The left side of a robot's dark plastic cabin gets a white covering that can be replaced when scratched. Positions are measured from the middle of the side, forward or back, and in height above the ground.

- The wall leans out 2.7° toward the bottom and runs into upright corners of 92 mm radius.
- Below lies a rubber band. Its top edge is at 230.5 out to 80 mm either way, climbs to 257.5 at 105 mm, and stays there.
- Front covers begin 196 mm forward at heights of 446 to 506, and about 209 mm forward at 261 to 315.
- A lamp strip runs round the rear corner at 493 to 501, from 162 mm back.
- Camera lead: 12 mm hole, 112 forward, 479.5 high.
- Camera cover's M3 screws: 86 forward at 503, and 137 forward at 456.
- The wall ends at 524, where the cabin is 364 mm wide and 454 mm long.
- Rain and sun. 250 a year.

A flat wall and round corners of constant radius can both be unrolled, so the covering needs no mould. It is cut from 0.5 mm white PET film, rolled to the corners and bonded on.

The lower edge follows the rubber band half a millimetre above it, dipping to 231 between the wheels. The front edge slants from 164 mm forward at the top to 208 at the bottom, clear of both front covers. At the rear the film reaches 214 mm back, but above 470 it stops at 156, which leaves the lamp strip on the bare wall.

The top edge is at 516, below the wall's rounded rim. Outline corners are rounded, since a sharp one lifts first. The screw holes are 5 mm, so the film never gets caught under the M3 threads.

CAD program (build123d, mm):

```python
"""Left skin. The origin is on the ground under the cabin's middle; x points to the left, y to the rear and z up."""

import math
from functools import cache
from build123d import *

CABIN_W = 364
CABIN_L = 454
CABIN_R = 92
CABIN_Z = (200, 524)
LEAN = 2.7
SKIN_T, SKIN_TOP, SKIN_FRONT, SKIN_REAR, SKIN_NOTCH = 0.5, 516, (164, 208), 214, (156, 470)
SKIRT = [(208, 258), (105, 258), (80, 231)]  # the film's lower edge, above the rubber band: y and z, the same ahead and behind
SIDE_CAMERA = (-112, 479.5)
SIDE_CAMERA_SCREWS = [(-86, 503), (-137, 456)]
BASE = (Align.CENTER, Align.CENTER, Align.MIN)
SLOPE = math.tan(math.radians(LEAN))


def on_wall(turn, z, along=None, lift=0):
    """A place on the cabin's outside with z along its normal. turn: 0 front, 90 left, 180 rear, 270 right; along: x or y on a flat wall."""
    hx, hy = round(math.sin(math.radians(turn)), 9), round(-math.cos(math.radians(turn)), 9)
    normal = Vector(hx, hy, SLOPE * (abs(hx) + abs(hy))).normalized()
    axis_z = z - CABIN_R * normal.Z
    grow = (CABIN_Z[1] - axis_z) * SLOPE - CABIN_R / math.cos(math.radians(LEAN))
    x = math.copysign(CABIN_W / 2 + grow, hx) if hx else along or 0
    y = math.copysign(CABIN_L / 2 + grow, hy) if hy else along or 0
    return Location(Plane(Vector(x, y, axis_z) + normal * (CABIN_R + lift), x_dir=(-hy, hx, 0), z_dir=normal))


def rounded_polygon(*points):
    """A face through the points (x, y); a third number rounds that corner."""
    with BuildSketch() as shape:
        flat = [p[:2] for p in points]
        area = sum(a[0] * b[1] - a[1] * b[0] for a, b in zip(flat, flat[1:] + flat[:1]))
        Polygon(*(flat if area > 0 else flat[::-1]), align=None)
        for x, y, radius in (p for p in points if len(p) == 3):
            fillet(shape.vertices().sort_by_distance((x, y, 0))[0], radius)
    return shape.sketch


def peg(places, d, z0, z1, mode=Mode.ADD, draft=0):
    """A cylinder of diameter d from z0 to z1 at each place; with draft it narrows from z0 on."""
    end = d / 2 - abs(z1 - z0) * math.tan(math.radians(draft))
    with Locations(*places):
        with Locations(Pos(0, 0, z0) * Rot(0 if z1 > z0 else 180, 0, 0)):
            if draft:
                Cone(d / 2, end, abs(z1 - z0), align=BASE, mode=mode)
            else:
                Cylinder(d / 2, abs(z1 - z0), align=BASE, mode=mode)


def bore(places, d, z0, z1, draft=0):
    peg(places, d, z0, z1, Mode.SUBTRACT, draft)


def pad(places, w, h, r, z0, z1, mode=Mode.ADD, draft=0):
    """A block w x h with corners of radius r from z0 to z1 at each place; with draft it narrows from z0 on."""
    if draft < 0:
        grow = abs(z1 - z0) * math.tan(math.radians(-draft))
        w, h, r, z0, z1, draft = w + 2 * grow, h + 2 * grow, r and r + grow, z1, z0, -draft
    with BuildPart(mode=Mode.PRIVATE) as block:
        with BuildSketch(Plane((0, 0, z0), x_dir=(1, 0, 0), z_dir=(0, 0, z1 - z0))):
            RectangleRounded(w, h, r) if r else Rectangle(w, h)
        extrude(amount=abs(z1 - z0), taper=draft)
    with Locations(*places):
        add(block.part, mode=mode)


def upright_edges(body):
    return body.edges().filter_by(lambda edge: abs((edge % 0.5).Z) > 0.9)


O = [Pos()]


@cache
def hull(inset=0):
    """The cabin's leaning walls with their round corners, running on above and below it."""
    z0 = CABIN_Z[0] - 20
    grow = 2 * ((CABIN_Z[1] - z0) * SLOPE - inset / math.cos(math.radians(LEAN)))
    with BuildPart() as body:
        pad(O, CABIN_W + grow, CABIN_L + grow, 0, z0, CABIN_Z[1] + 20, draft=LEAN)
        fillet(upright_edges(body), CABIN_R - inset)
    return body.part


SKIN_HOLES = [(SIDE_CAMERA, 12), *((spot, 5) for spot in SIDE_CAMERA_SCREWS)]
holes = SKIN_HOLES

(_, high), (step, _), (dip, low) = SKIRT
outline = rounded_polygon((-SKIN_FRONT[0], SKIN_TOP, 6), (-SKIN_FRONT[1], high, 22), (-step, high, 6), (-dip, low, 10), (dip, low, 10), (step, high, 6), (SKIN_REAR, high, 10),
                          (SKIN_REAR - 10, SKIN_NOTCH[1], 10), (*SKIN_NOTCH, 8), (SKIN_NOTCH[0], SKIN_TOP, 4))
with BuildPart() as patch:
    extrude(Plane.YZ.offset(100) * outline, amount=150)
    add(hull(), mode=Mode.INTERSECT)
with BuildPart() as skin:
    add(Solid.thicken(Shell(face for face in patch.faces() if face.normal_at().X > 0.5), SKIN_T))
    for (y, z), d in holes:
        bore([on_wall(90, z, y)], d, -1, 2)

result = skin.part
```
